A frame on top of a mobile robot carries its arm. This is the member across the frame's front end.

From its middle, x along it: two side members, 40 × 40, butt square against its back face at x ±187. Two upright posts, also 40 × 40, stand on its top face at x ±50. All four have an M8 thread, 22 deep, in the centre of the end that meets us. Three corner brackets brace the posts; each wants an M6 fixing on the top face, at x −92, −8 and 92, and the position should allow some adjustment.

The posts push or pull with up to 600 N each when the arm reaches out. Height is 40, to line up with the side members. The member must stay within 480 overall, and later attachments to it are likely. 60 robots a year, indoors.

The neighbours are 40 mm square, the brackets need adjustable fixings, and people will hang more things here. Slotted 40 × 40 profile in 6063-T6 answers all of that, and needs only sawing and drilling.

The length is 414: from the outer face of one side member to that of the other, so the corners are flush. The ends stay plain, since nothing screws into them.

Four holes take M8 screws into the neighbours' end threads: two from the front face at x ±187, two from below at x ±50. Each is counterbored 14 wide and 12.5 deep. The slot is 12.25 deep, so the head passes the slot's lips and bears on the solid core, not on the lips. From there an M8 × 45 crosses the remaining 27.5 mm and grips 17.5 mm of thread.

The load is modest: 600 N at 137 mm from a side member is at most 82 N·m.

CAD program (build123d, mm):

```python
"""Front rail."""

from functools import cache
from build123d import *

RAIL, SLOT, SLOT_LIP, SLOT_DEPTH, RAIL_CORE, RAIL_SINK = 40, 8.2, 4.5, 12.25, 6.8, 12.5  # 40 x 40 profile, slot 8
DECK_Z, DECK_X, DECK_FRONT, DECK_REAR, DECK_BOLTS = 368, 187, -320, 200, (-70, 0, 70)
POST_X, POST_Y, RISER_TOP = 50, 100, 755
DECK_TOP = DECK_Z + RAIL
DOWN = (Align.CENTER, Align.CENTER, Align.MAX)
CLEAR = {2: 2.4, 3: 3.4, 4: 4.5, 5: 5.5, 6: 6.6, 8: 9}


def outline(points):
    """A face through (x, y) corners; a third number rounds that corner."""
    face = Face(Wire.make_polygon([p[:2] for p in points]))
    for p in points:
        if len(p) > 2 and p[2]:
            face = face.fillet_2d(p[2], [face.vertices().sort_by_distance((*p[:2], 0))[0]])
    return face if face.normal_at().Z > 0 else -face


def radial(radius, angles, z):
    """Places on a cylinder's face, looking outward."""
    return [Rot(0, 0, a) * Pos(radius, 0, z) * Rot(0, 90, 0) for a in angles]


def grid(pitch_x, pitch_y):
    return sorted({(i * pitch_x / 2, j * pitch_y / 2) for i in (-1, 1) for j in (-1, 1)})


def drill(d, depth):
    Cylinder(d / 2, depth, align=DOWN, mode=Mode.SUBTRACT)


def counterbore(size, d, sunk, depth):
    drill(d, sunk)
    drill(CLEAR[size], depth)


def rail_outline():
    """40 x 40 profile with four 8 mm slots."""
    half, lip, floor = RAIL / 2, RAIL / 2 - SLOT_LIP, RAIL / 2 - SLOT_DEPTH
    flank = [(SLOT / 2, half, 0.5), (SLOT / 2, lip, 0.5), (10, lip, 0.5), (10, lip - 3, 0.5), (5.2, floor, 0.5)]
    side = [(half, half, 2.5), *flank, *[(-x, y, r) for x, y, r in flank[::-1]]]
    return [(x * c - y * s, x * s + y * c, r) for c, s in ((1, 0), (0, 1), (-1, 0), (0, -1)) for x, y, r in side]


RAIL_VOIDS = [(x, y, 5.5) for x, y in grid(30, 30)] + [(0, 0, RAIL_CORE)]


@cache
def rail_section():
    with BuildSketch() as section:
        add(outline(rail_outline()))
        for x, y, d in RAIL_VOIDS:
            with Locations((x, y)):
                Circle(d / 2, mode=Mode.SUBTRACT)
    return section.sketch


RAIL_THREAD = 22
LOOKS = {"+Z": Rot(0, 0, 0), "-Z": Rot(180, 0, 0), "+Y": Rot(-90, 0, 0), "-Y": Rot(90, 0, 0)}
SIDE_RAIL_Y = (DECK_FRONT + DECK_REAR + RAIL) / 2
TOP_RAIL_Y, POST_LENGTH = (DECK_FRONT + POST_Y) / 2, RISER_TOP - RAIL - DECK_TOP
RAILS = {
    "Front rail": (2 * DECK_X + RAIL, False, [(8, "-Y", (-DECK_X, DECK_X)), (8, "-Z", (-POST_X, POST_X))]),
    "Side rail": (DECK_REAR - DECK_FRONT, True, [(6, "+Z", [y - SIDE_RAIL_Y for y in DECK_BOLTS]),
                                                 *[(8, side, (POST_Y - SIDE_RAIL_Y, DECK_REAR - SIDE_RAIL_Y)) for side in ("+Y", "-Y")]]),
    "Cross rail": (2 * DECK_X - RAIL, True, [(8, "-Z", (-POST_X, POST_X))]),
    "Post": (POST_LENGTH, True, []),
    "Top rail": (POST_Y - DECK_FRONT + RAIL, False, [(8, "+Z", (DECK_FRONT - TOP_RAIL_Y, POST_Y - TOP_RAIL_Y))])}
SINK_D = {6: 11, 8: 14}


def rail_holes(side, places, depth=0):
    return [Pos(x, 0) * LOOKS[side] * Pos(0, 0, RAIL / 2 - depth) for x in places]


name = "Front rail"

length, tapped, holes = RAILS[name]
with BuildPart() as piece:
    extrude(Plane.YZ * rail_section(), amount=length / 2, both=True)
    if tapped:
        with Locations(*radial(length / 2, (0, 180), 0)):
            drill(8, RAIL_THREAD)
    for size, side, places in holes:
        with Locations(*rail_holes(side, places)):
            counterbore(size, SINK_D[size], RAIL_SINK, RAIL)

result = piece.part
```
